Inside the holder of a soft gripper finger, this piece leads air from a fitting into the finger, seals the finger's mouth and keeps its flange down, at up to 120 kPa; 1,600 are needed a year. Heights run from the holder's underside and depths from its flat inner wall: the room is 25 mm wide, 23.5 mm deep and 13.5 mm high, from 8 to 21.5 mm, with 3.5 mm corners, and its 2 mm outer wall has an 8 mm hole at a height of 16.5 mm for an M5 fitting with a 3.5 mm thread and a 7.8 mm washer. The rubber flange's top lies at 11 mm, and the mouth in it runs from 2.5 to 17 mm deep, 16.3 mm wide narrowing to 11.1 mm, with a rubber wall of 2 mm, or 2.5 mm at the flat wall, backed by metal up to a height of 8 mm.

One piece of metal should do both the sealing and the porting, so that air never meets the holder's joints. I mill it from 6061-T6 and anodise it.

The block is 24.6 × 23.3 × 10.5 mm and fills the room from the flange to the ceiling, so the flange can't lift. Below it a spigot reaches down 8 mm. Its upper 6.2 mm is 0.4 mm larger than the mouth all round and, below the flange, squeezes the rubber against the metal behind it. The last 1.8 mm tapers at 30°, which makes the end about 0.6 mm smaller than the mouth a side, so it enters easily and spreads the rubber as it goes.

A 7.8 mm boss passes through the outer wall and ends flush with it. The fitting's washer seals on the boss itself. The port is tapped M5 for 6 mm, and its 4.2 mm drill runs on to meet a 3.5 mm hole up the spigot.

The part in CadQuery (millimetres):

```python
"""Sealing plug. Carries the air from the fitting into the finger, squeezes the finger's neck and keeps its flange down.

z is the height; y is the depth plus 3.5, as it starts at the far face of the holder's flat wall, which is 3.5 thick."""

from math import cos, radians, tan
import cadquery as cq

EDGE_BREAK = 0.3
DRILL_POINT = 140
PAD_Y = 2
VALLEY_Y = 15.5
BELLOWS_WALL = 1.8
PAD_T = 4
FLOOR_Y = PAD_Y + PAD_T
NECK_W = 21.2
NECK_Y = 22.5
NECK_H = 8
NECK_TAPER = 10
NECK_R = 3.5
NECK_WALL = 2
NECK_SQUEEZE = 0.4
RIM_T = 3
WALL_T = 3.5
CUP_Y = 29
CUP_H = 23.5
CUP_WALL = 2
PORT_Z = 16.5
ROOM_W = 25
ROOM_Y = CUP_Y - CUP_WALL
ROOM_TOP = CUP_H - CUP_WALL
PLUG_PLAY, PLUG_R = 0.2, 4
PLUG_Z = NECK_H + RIM_T
SPIGOT_END_Z, RAMP_L, RAMP_ANGLE, BOSS_D = 3, 1.8, 30, 7.8
PORT_D = 5
PORT_DRILL_D = 4.2
PORT_THREAD_L = 6
PORT_DRILL_L = 21
AIR_D = 3.5
AIR_Y = (FLOOR_Y + VALLEY_Y - BELLOWS_WALL) / 2


def neck_corner(y, grow=0):
    """A corner at that y on the neck's flank, or so far outside it."""
    return NECK_W / 2 - (y - WALL_T) * tan(radians(NECK_TAPER)) + grow / cos(radians(NECK_TAPER)), y


def mouth_section(grow=0):
    """The finger's mouth; grown, the spigot that seals it."""
    out = grow - NECK_WALL
    right = [neck_corner(y, out) for y in (FLOOR_Y - grow, NECK_Y + out)]
    corners = [*right, *((-u, v) for u, v in reversed(right))]
    return cq.Sketch().polygon([*corners, corners[0]]).vertices().fillet(NECK_R + out)


x, y0, y1 = ROOM_W / 2 - PLUG_PLAY, WALL_T + PLUG_PLAY, ROOM_Y
plug = (
    cq.Workplane("XY", origin=(0, y0, PLUG_Z))
    .box(2 * x, y1 - y0, ROOM_TOP - PLUG_Z, centered=(True, False, False))
    .edges("|Y and >Z")
    .fillet(PLUG_R)
)

# The spigot's end is smaller than the finger's mouth, and a ramp spreads the rubber onto the sealing band
band = mouth_section(NECK_SQUEEZE)
spigot_end = mouth_section(NECK_SQUEEZE - RAMP_L * tan(radians(RAMP_ANGLE)))
sealing_band = (
    cq.Workplane("XY", origin=(0, 0, SPIGOT_END_Z + RAMP_L))
    .placeSketch(band)
    .extrude(PLUG_Z - SPIGOT_END_Z - RAMP_L)
)
ramp = (
    cq.Workplane("XY", origin=(0, 0, SPIGOT_END_Z))
    .placeSketch(spigot_end, band.moved(cq.Location(cq.Vector(0, 0, RAMP_L))))
    .loft(ruled=True)
)
plug = plug.union(sealing_band).union(ramp)

boss = cq.Workplane("XZ", origin=(0, y1, PORT_Z)).circle(BOSS_D / 2).extrude(-CUP_WALL)
plug = plug.union(boss).faces(">Y").edges().chamfer(EDGE_BREAK)

port_tip = PORT_DRILL_L + PORT_DRILL_D / 2 / tan(radians(DRILL_POINT / 2))
port = (
    cq.Workplane("YZ", origin=(0, CUP_Y, PORT_Z))
    .polyline(
        [
            (0, 0),
            (0, PORT_D / 2),
            (-PORT_THREAD_L, PORT_D / 2),
            (-PORT_THREAD_L, PORT_DRILL_D / 2),
            (-PORT_DRILL_L, PORT_DRILL_D / 2),
            (-port_tip, 0),
        ]
    )
    .close()
    .revolve(360, (0, 0), (1, 0))
)
air = cq.Workplane("XY", origin=(0, AIR_Y, SPIGOT_END_Z)).circle(AIR_D / 2).extrude(PORT_Z - SPIGOT_END_Z)

result = plug.cut(port).cut(air)
```
